A petrol drone's main tank tilts in flight, so a small tank on each side keeps three carburettors supplied. Design that small tank.

- It hangs by its neck from a bought screw-on head with an M50 x 2 internal thread. The thread runs from 5 to 17 mm below the head's inside roof, which is the datum.
- The neck comes up through a 51 mm hole in a plate whose underside is 20 mm below the datum.
- A flat rubber ring, 35 x 49.5 mm and 1.6 mm thick when squeezed, seals against the roof.
- A dip hose with a 16 mm felt filter goes in through the neck. It ends 166.6 mm below the datum and should draw from close to the floor.
- The spray tank's side is 61 mm from the neck's axis.
- Three engines take 0.35 L/min at full power; hold two minutes' worth.
- Inside pressure is 0.2 bar, with petrol and vibration.
- 120 a year.

Two minutes at 0.35 L/min is 0.7 L. A round body 90 mm across and 149 mm high holds about 0.8 L and stays 16 mm clear of the spray tank. Round also suits the pressure: 0.02 MPa × 42 / 3 gives only 0.3 MPa in a 3 mm wall. The flat floor bends and sees more: 0.75 × 0.02 × (42 / 3)² = 2.9 MPa if the wall holds its edge stiffly, and 1.27 × 0.02 × (42 / 3)² = 5 MPa if the edge is free to turn. HDPE yields at some 20 MPa, so the floor holds too.

I have it rotationally moulded in HDPE, which stands petrol and gives a seamless vessel from a simple mould. The body's edges are rounded by 7 mm so that the powder flows into them.

The neck is 50 mm across and 22 mm high, with its M50 x 2 thread cut on the lathe after moulding. The mouth is cut to 38 mm, smaller than the neck's bore, which leaves a rim for the seal, flat over 2 mm, and still passes the filter. With the seal squeezed, the shoulder hangs 3.6 mm below the plate, so the rim seats first. The hose then ends 3 mm above the floor.

The model, in OpenSCAD:

```openscad
// Header tank. z = 0 lies on its shoulder, 23.6 mm below the roof of the head.

$fn = 180;

TANK_WALL = 3;
HEADER_D = 90;
HEADER_H = 149;
HEADER_NECK = [50, 22];  // diameter, height
HEADER_MOUTH = HEADER_NECK[0] - 12;

// Points of an arc about (x, y), from angle a to angle b.
function arc(x, y, r, a, b, steps = 16) =
    [for (k = [0:steps]) let (t = a + (b - a) * k / steps) [x + r * cos(t), y + r * sin(t)]];

// Half section (radius, height) of the tank, drawn in by inset.
module header_form(inset) {
    r = HEADER_D / 2 - inset;
    n = HEADER_NECK[0] / 2 - inset;
    top = HEADER_NECK[1] - inset;
    body_r = 7 - inset;
    root_r = 0.5 + inset;
    neck_r = 4 - inset;

    polygon(concat(
        [[0, inset - HEADER_H]],
        arc(r - body_r, inset - HEADER_H + body_r, body_r, -90, 0),
        arc(r - body_r, -inset - body_r, body_r, 0, 90),
        arc(n + root_r, -inset + root_r, root_r, 270, 180),
        arc(n - neck_r, top - neck_r, neck_r, 0, 90),
        [[0, top]]
    ));
}

rotate_extrude()
    difference() {
        header_form(0);
        header_form(TANK_WALL);
        // mouth
        translate([0, HEADER_NECK[1] - TANK_WALL - 1])
            square([HEADER_MOUTH / 2, TANK_WALL + 4]);
    }
```
